- Top end of a small vertical lift that carries a cup. It holds two guide shafts parallel and steadies the lead screw.
- Datum: screw axis, at the block's underside; x sideways, y toward the column behind.
- Guide shafts: 12 mm, at x ±31, y 0.
- Screw: shoulder 8 mm above the underside, then a 5 mm journal, 7 mm long, in a 625 bearing (5 × 16 × 5).
- Column: flat face at y 27, 100 mm wide, with M5 screws at x ±22, 8 mm up.
- A rubber buffer, 15 mm across with an M4 stud, hangs below at x −36, y 16. The lift can press on it with 200 N.
- A freezer passes 32 mm above the underside.
- Shafts must come out for service. Cold, damp air.
- 300 a year.

Parallel shafts decide whether the lift runs freely, so both shaft bores and the bearing seat are milled in one set-up, from 6061 plate, then anodised against the damp.

The block is 100 × 49 × 16 mm. Its height is two halves: 8 mm of seat above and 8 mm of metal below, where a 13 mm hole leaves a 1.5 mm shoulder under the bearing. That puts the bearing level with the screw's shoulder and leaves 16 mm below the freezer. The seat is 16.03 mm, with room for retaining compound.

M5 set screws from the front clamp the shafts, so that they can be drawn out upward. The 16 mm of metal in front of each bore gives them a long thread.

Two tapped holes in the back take the column's screws. The buffer's 200 N acts 11 mm from the column: 2,200 N mm over 8 mm of lever is 275 N. As the buffer hangs outside the screws, the nearer M5 can see 275 × 58/44 = 363 N, which is light.

The part in CadQuery (millimetres):

```python
"""Lift head block."""

import cadquery as cq

LEAD_IN = 0.5  # chamfer on bores and shaft ends
BEARINGS = {"625": (5, 16, 5), "6000": (10, 26, 8), "6001": (12, 28, 8), "6002": (15, 32, 9)}
SEAT_PLAY = 0.03
LIFT_SEAT = BEARINGS["625"][1] + SEAT_PLAY
TRAVERSE_Y = 410
BLOCK_T = 16
CARRIAGE = (80, 50, 140)
COLUMN_W = 100
COLUMN_T = 8
LIFT_Y = 350
LIFT_SHAFT_D = 12
LIFT_SHAFT_DX = 31
COLUMN_Y = TRAVERSE_Y - CARRIAGE[1] / 2 - COLUMN_T
SLIDER_D = 44
LIFT_BLOCK_SCREW_DX, LIFT_BUFFER_AT = 22, (-36, 16)

LIFT_SHAFTS = [(-LIFT_SHAFT_DX, 0), (LIFT_SHAFT_DX, 0)]

back = COLUMN_Y - LIFT_Y

# block with the shaft bores and the bearing seat, lead-ins at their mouths
part = (
    cq.Workplane("XY", origin=(0, -SLIDER_D / 2, 0))
    .box(COLUMN_W, back + SLIDER_D / 2, BLOCK_T, centered=(True, False, False))
    .faces(">Z")
    .workplane(origin=(0, 0, 0))
    .pushPoints(LIFT_SHAFTS)
    .hole(LIFT_SHAFT_D)
    .faces(">Z")
    .workplane(origin=(0, 0, 0))
    .hole(LIFT_SEAT, 8)
    .faces("<Z or >Z")
    .edges("%CIRCLE")
    .chamfer(LEAD_IN)
)

# clearance below the bearing, and the buffer hole
part = (
    part.faces(">Z")
    .workplane(origin=(0, 0, 0))
    .hole(13)
    .faces(">Z")
    .workplane(origin=(0, 0, 0))
    .pushPoints([LIFT_BUFFER_AT])
    .hole(4)
)

# screw holes in the back, and from the front into the shaft bores
part = (
    part.faces(">Y")
    .workplane(origin=(0, 0, BLOCK_T / 2))
    .pushPoints([(-LIFT_BLOCK_SCREW_DX, 0), (LIFT_BLOCK_SCREW_DX, 0)])
    .hole(5, 13)
    .faces("<Y")
    .workplane(origin=(0, 0, BLOCK_T / 2))
    .pushPoints(LIFT_SHAFTS)
    .hole(5, SLIDER_D / 2)
)

result = part
```
